This part is the insulating body between the two terminals of a vacuum capacitor. It holds them apart, keeps the air out and centres both ends.

At each end a copper collar lies on it with a flat foot, 60 mm outside and 54 mm inside. The two feet face each other 63 mm apart; take the lower one as datum. The joints are made vacuum tight at about 800 °C. There the collar grows by about 0.9 mm across, and it must end up on the axis.

Inside, a 52 mm disc moves up and down; leave it at least 1 mm all round. Outside there is room for 72 mm.

It sees 15 kV peak end to end in test, clean still air at 1 bar outside, less than 0.000001 mbar inside, and a surface of up to 125 °C. We need 1,000 a year.

Alumina insulates at RF, stays vacuum tight and stands the 800 °C joint. The tube is pressed isostatically, fired, then ground where it must fit, which calls for an even wall and simple faces.

The bore is 55 mm, 1.5 mm clear of the moving disc. The outside is 65 mm, so the wall is 5 mm. Air pressure puts only about 0.1 × 65 / (2 × 5) = 0.65 MPa of compression into it.

Each end has a ground recess, 60.5 across and 1 deep, whose floor carries the collar's foot. The tube is 65 long, which puts the floors 63 apart. Cold, the collar drops in with 0.5 of play. At 800 °C it grows by 0.9 and the recess by about 0.4, so the play closes and the collar is centred without a fixture.

Silver-copper braze does not wet bare alumina, and joints on it would leak. So after grinding, both floors are metallised with molybdenum-manganese, about 0.02 thick, which is fired on and then nickel plated. The recess's side wall stays bare, so that the braze does not hold the collar there as it shrinks.

The 65 mm of outer surface carries 15 kV at 0.23 kV/mm. The outer edges have 0.8 chamfers, since sharp ceramic edges chip.

The part in CadQuery (millimetres):

```python
"""Ceramic tube. z = 0 is its lower end, 1 mm below the lower collar's foot."""

import cadquery as cq

BODY_D = 65
CERAMIC_H = 65
CERAMIC_EDGE = 0.8
CERAMIC_BORE = 55
REGISTER_D, REGISTER_H = 60.5, 1  # a ground recess in each end: at braze heat the collar grows to fill it and is centred
# For the braze, both recess floors are metallised with molybdenum-manganese, about 0.02 thick, and nickel plated; not drawn

stock = 0

recess, depth = REGISTER_D - 2 * stock, REGISTER_H - stock

result = (
    cq.Workplane("XY")
    .circle(BODY_D / 2)
    .extrude(CERAMIC_H)
    .faces("<Z or >Z")
    .edges()
    .chamfer(CERAMIC_EDGE)
    .cut(cq.Workplane("XY").circle(CERAMIC_BORE / 2).extrude(CERAMIC_H))
    .cut(cq.Workplane("XY").circle(recess / 2).extrude(depth))
    .cut(cq.Workplane("XY").workplane(offset=CERAMIC_H - depth).circle(recess / 2).extrude(depth))
)
```
